- Closes the lower end of a camera cradle's upright tube, and stops the cradle from sliding off when the crew slackens its clamps to balance the camera.
- Datum: the tube's lower end, on its axis.
- Tube: aluminium, 25 mm outside, 23 mm inside.
- Clamp: slides on the tube with a 25 mm bore, chamfered to 25.8 mm at its mouth. It is 31 mm across and slit on one side.
- The clamp goes on from below, before this piece.
- Load: 160 N downward, if the whole cradle lands on one tube at 3 g.
- It hangs under a drone, so every gram counts.
- Two tubes for each aircraft, 300 pieces a year.

To catch the clamp, the cap must be wider than the bore's chamfer. Its rim is 29 mm across, which leaves a 1.6 mm ledge all round and stays inside the clamp's own outline. The rim is 4 mm thick, with a chamfered lower edge.

The cap goes in after the clamp and then stays, so I bond it. A 22.8 mm spigot leaves 0.1 mm of glue all round. Over 12 mm of length it gives about 850 mm² of bond, and 160 N loads that with 0.2 MPa. No screw has to pierce the tube.

Turned from 6061-T6, the spigot is bored to 20 mm. That leaves a 1.4 mm wall and a 3 mm floor, and takes out most of the weight. A small chamfer leads it into the tube. It is tumbled and anodised.

CAD program (CadQuery, mm):

```python
"""Upright end cap. Bonded in the upright; it is wider than the corner clamp's bore, so a slack cradle comes to rest on it."""

import cadquery as cq

BOND = 0.1
LEAD_IN = 0.4
TUBE_D, TUBE_WALL = 25, 1
END_CAP_D, END_CAP_T, END_CAP_L, END_CAP_BORE = 29, 4, 12, 20

r, rim = (TUBE_D - 2 * TUBE_WALL - 2 * BOND) / 2, END_CAP_D / 2
cap = (
    cq.Workplane("XZ")
    .polyline([(0, -END_CAP_T), (rim - 1, -END_CAP_T), (rim, 1 - END_CAP_T), (rim, 0), (r, 0), (r, END_CAP_L - LEAD_IN), (r - LEAD_IN, END_CAP_L),
               (0, END_CAP_L)])
    .close()
    .revolve(360, (0, 0, 0), (0, 1, 0))
    .faces(">Z")
    .workplane()
    .hole(END_CAP_BORE, END_CAP_L + 1)
)

result = cap
```
